Below its chest armour, a toy robot has an open belly frame made of two identical pieces, one turned over, that cross at the bottom.

- Datum: the M3.5 screw where the two cross. It is 10 mm long and passes both pieces, a 0.8 mm bracket and a 2.8 mm nut.
- Each piece runs up to one side corner of the armour, 21.6 mm to the side and 28.8 mm above the datum, and takes an M3.5 screw there.
- Holes are 4.3 mm, on the construction range's 10 mm grid, with spare ones for other builds.
- Nuts measure 6.9 mm over corners.
- It carries only light armour, but children grip it.
- Moulds, if any, have no sliding cores. 100,000 a year.

The two screws are √(21.6² + 28.8²) = 36 mm apart, which is no whole number of pitches. On the grid, two steps across and three along give 36.06 mm. So a straight beam cannot join them, but one with a right angle in it can, tilted by about 3°.

I use a tee: a stem of three holes and a bar of five, the bar running three pitches to one side of the stem and one to the other. The stem's middle hole takes the crossing screw, and the bar's far end the armour.

That screw allows (10 − 0.8 − 2.8)/2 = 3.2 mm for each piece, so the beam is 3 mm thick. It is ABS, injection moulded. Pockets on both faces let one piece serve both ways up, and 8.6 mm bosses carry the nuts. Inside corners have 0.8 mm radii.

The model, in build123d:

```python
"""Tee beam. The middle hole of the stem is the origin; the five-hole bar stands at +X."""

from math import atan2, cos, degrees, radians, sin
from build123d import *

PITCH = 10
HOLE = 4.3
BEAM_W, BEAM_T, BEAM_BOSS, BEAM_RIB, BEAM_POCKET, BEAM_CORNER, BEAM_FILLET = 12, 3, 8.6, 1, 0.7, 0.3, 0.25
BEAM_KNEE_R = 2
BEAM_TIP_R = 4.2
BEAM_CROOK_R = 0.8
EJECTOR_D, EJECTOR_MARK, EJECTOR_OUT = 2.5, 0.1, 3.1  # the ejector pins' marks in the pockets
DRAFT = 1


def polar(length, angle):
    return Vector(length * cos(radians(angle)), length * sin(radians(angle)))


def beam(corners, tips, holes, knee=None, crooks=(), marks=()):
    """A beam with a rim, a boss at each hole and ribs between them, sunk alike on both faces.
    holes: (place, angle of the beam there); crooks: inside corners; marks: where ejector pins meet its underside."""
    with BuildSketch() as outline:
        Polygon(*corners, align=None)
        fillet([outline.vertices().sort_by_distance(tip)[0] for tip in tips], BEAM_TIP_R)
        if knee:
            fillet(outline.vertices().sort_by_distance(knee)[0], BEAM_KNEE_R)
    spots = [place for place, _ in holes]
    with BuildSketch() as pockets:
        add(outline.sketch)
        offset(amount=-BEAM_RIB, kind=Kind.INTERSECTION)
        with Locations(*[Location(place, angle + 90) for place, angle in holes]):
            Circle(BEAM_BOSS / 2, mode=Mode.SUBTRACT)
        for a, angle in holes:
            near = [b for b in spots if abs((b - a).length - PITCH) < 0.01]
            if len(near) > 1:
                with Locations(a):
                    Rectangle(BEAM_RIB, BEAM_W, rotation=angle, mode=Mode.SUBTRACT)
            for b in near:
                with Locations((a + b) / 2):
                    Rectangle(PITCH / 2, BEAM_RIB, rotation=degrees(atan2((b - a).Y, (b - a).X)), mode=Mode.SUBTRACT)
        fillet(pockets.vertices(), BEAM_CORNER)
    with BuildPart() as hollows:
        extrude(pockets.sketch, amount=BEAM_POCKET, dir=(0, 0, 1))
        fillet(hollows.edges().group_by(Axis.Z)[-1], BEAM_FILLET)
        mirror(about=Plane.XY.offset(BEAM_T / 2))
    with BuildPart() as part:
        with BuildSketch() as plan:
            add(outline.sketch)
            for crook in crooks:
                fillet(plan.vertices().sort_by_distance(crook)[0], BEAM_CROOK_R)
        extrude(amount=BEAM_T, dir=(0, 0, 1), taper=DRAFT)
        add(hollows.part, mode=Mode.SUBTRACT)
        with Locations(*spots):
            Hole(HOLE / 2)
        if marks:
            with BuildSketch(Plane.XY.offset(BEAM_POCKET)), Locations(*marks):
                Circle(EJECTOR_D / 2)
            extrude(amount=EJECTOR_MARK, mode=Mode.SUBTRACT)
    return part.part


def beam_end(hole, angle):
    """The three corners of a pointed end, anticlockwise."""
    return [hole + polar(BEAM_W / 2, angle + turn) for turn in (-90, 0, 90)]


def straight_holes(count):
    return [(Vector((k - (count - 1) / 2) * PITCH, 0), 0) for k in range(count)]


TEE_HOLES = straight_holes(3) + [(Vector(2 * PITCH, k * PITCH), 90) for k in range(-1, 4)]

stem, low, high = beam_end(TEE_HOLES[0][0], 180), beam_end(TEE_HOLES[3][0], -90), beam_end(TEE_HOLES[-1][0], 90)
crooks = [Vector(2 * PITCH - BEAM_W / 2, side * BEAM_W / 2) for side in (-1, 1)]

result = beam(stem + crooks[:1] + low + high + crooks[1:], (stem[1], low[1], high[1]), TEE_HOLES, crooks=crooks, marks=[(2 * PITCH + EJECTOR_OUT, 1.5 * PITCH)])
```
